Four of these wheels guide a 12 kg welding carriage along an aluminium rail, in spatter and grinding dust; 1,200 are needed a year. Measured from the wheel's axis and middle plane, the rail shows an upright face 12 mm high at 12 mm from the axis, with flanks above and below it that slope away at 20° to the middle plane, and the wheel turns on two sealed 626 bearings (6 × 19 × 6 mm) whose inner rings stand 6 mm apart; a support lies 14 mm above the middle plane and there is 15 mm of room below. Each wheel takes up to 200 N toward its axle and 150 N along it, the opposite pair opens by 10 mm to free the rail, and on closing the wheels must find a rail that lies 2 mm too high or too low.

The wheel has to guide in two directions, so it runs on the rail's sloping flanks and not on its face: the groove's root, 23 mm across, stays 0.5 mm clear of the face. The 30 mm rim overlaps the rail by 3 mm. Two such overlaps make 6 mm, which leaves 4 mm of the 10 mm opening to spare.

Beyond 27 mm diameter the groove flares from 20° to 50°. Its mouth is 16.7 mm wide, so it catches a rail lying up to 2.3 mm off height. Chamfers of 0.8 mm break the outer rims.

I turn it from C45 and zinc-plate it; steel stands up to grit better than aluminium would. The groove and one bearing seat are cut in one chucking, so they run true to each other. Both seats are 0.01 mm under the bearing's 19 mm for a light press, and end on a 6 mm web that sets the outer rings as far apart as the inner ones. The wheel is 20 mm wide, which sinks each bearing by 1 mm.

The model, in FreeCAD:

```python
"""Wheel."""

import FreeCAD as App
import Part
from FreeCAD import Vector
from math import radians, tan

BEARINGS = {626: (6, 19, 6, 10.2), 695: (5, 13, 4, 7.6), 6000: (10, 26, 8, 15.1), 6001: (12, 28, 8, 17.1), 6801: (12, 21, 5, 14.9), 6802: (15, 24, 5, 17.9)}  # all sealed: bore, outside, width, inner ring
LEAD_IN = 0.4
RUNNING = 0.04  # the groove is this much wider than the rail
BEARING_FIT = 0.01  # interference where a bearing's ring is pressed
RAIL_W = 42
RAIL_EDGE_H = 12
FLANK = 20  # slope of the running flanks
WHEEL_D, WHEEL_H, WHEEL_ROOT = 30, 20, 23
WHEEL_FLANK, WHEEL_MOUTH, WHEEL_EDGE = 27, 50, 0.8  # the running flanks end at this diameter; beyond it the groove flares at this angle and leads the rail in
WHEEL_SEAT = BEARINGS[626][1] - BEARING_FIT
WHEEL_WEB = 16
WHEEL_X = 33
WHEEL_SPACER = 6


def turned(profile):
    """Revolves (radius, height) corners about z."""
    points = [Vector(r, 0, z) for r, z in profile]
    section = Part.Face(Part.makePolygon(points + points[:1]))
    return section.revolve(Vector(0, 0, 0), Vector(0, 0, 1), 360)


def wheel_groove(radius):
    """Half the width of the wheel's groove at a radius."""
    flank = min(radius, WHEEL_FLANK / 2)
    return RAIL_EDGE_H / 2 + RUNNING / 2 + (flank - WHEEL_X + RAIL_W / 2) * tan(radians(FLANK)) + (radius - flank) * tan(radians(WHEEL_MOUTH))


rim, root, seat, face = WHEEL_D / 2, WHEEL_ROOT / 2, WHEEL_SEAT / 2, WHEEL_H / 2
half = [*[(r, wheel_groove(r)) for r in (root, WHEEL_FLANK / 2, rim)], (rim, face - WHEEL_EDGE), (rim - WHEEL_EDGE, face),
        (seat + LEAD_IN, face), (seat, face - LEAD_IN), (seat, WHEEL_SPACER / 2), (WHEEL_WEB / 2, WHEEL_SPACER / 2)]
wheel = turned(half + [(r, -z) for r, z in reversed(half)])

result = wheel
Part.show(result)
```
